The rubber cover of an artificial shin opens along a seam at the rear, and two fasteners hold that seam closed. Wearers and fitters see them, and should be able to open them without tools.
- Each sits on a flat land of the rubber, 36 × 18, with the 1.2 mm seam across its middle.
- On either side of the seam is a hole, 4 in diameter, 16 apart. The rubber is 2.2 thick there; behind it the hole widens to 6.7 for another 0.8 or so, and then opens into the hollow of the cover. The nearest part inside is a clamp, 5.6 below the face of the lower land.
- The load is only the stretch of the rubber. Trousers slide over the outside.
- Sweat, rain and washing.
- Two on each leg, so 2,000 a year.

The rubber itself can be the spring, so the fastener has no moving part: it is a plate with two studs that button through the holes and bridge the seam.

Each stud has a 4 mm neck, 2.2 long, which fills the hole and matches the rubber's thickness. Its 5.2 head catches 0.6 behind the edge all round. That is enough to hold and little enough to push through by thumb, and a chamfer on the head leads it in. The head is 1.2 thick and the recess only about 0.8 deep, so it stands some 0.4 out of the rubber inside. It ends 3.4 below the land, which leaves 2.2 to the clamp.

The plate is an oblong 29 × 13 with round ends, inside the land on all sides. It is 2 thick with a 0.5 chamfer, so cloth doesn't snag.

I mill it from 6061 flat bar, cutting under the heads with a disc cutter. It stays bare, since 6061 stands sweat well.

The part in CadQuery (millimetres):

```python
"""Catch."""

import cadquery as cq

EDGE = 0.5  # lead-in chamfers
CATCH_LENGTH, CATCH_WIDTH, CATCH_THICK = 29, 13, 2
CATCH_PAD = 2.2
STUD_PITCH, STUD_D, STUD_HEAD, STUD_HEAD_H = 16, 4, 5.2, 1.2

studs = [(side * STUD_PITCH / 2, 0) for side in (-1, 1)]

plate = (
    cq.Workplane("XY")
    .slot2D(CATCH_LENGTH, CATCH_WIDTH)
    .extrude(CATCH_THICK)
    .faces(">Z")
    .edges()
    .chamfer(EDGE)
)
stems = cq.Workplane("XY").pushPoints(studs).circle(STUD_D / 2).extrude(-CATCH_PAD)
heads = (
    cq.Workplane("XY")
    .workplane(offset=-CATCH_PAD)
    .pushPoints(studs)
    .circle(STUD_HEAD / 2)
    .extrude(-STUD_HEAD_H)
)

result = plate.union(stems).union(heads).faces("<Z").edges().chamfer(EDGE)
```
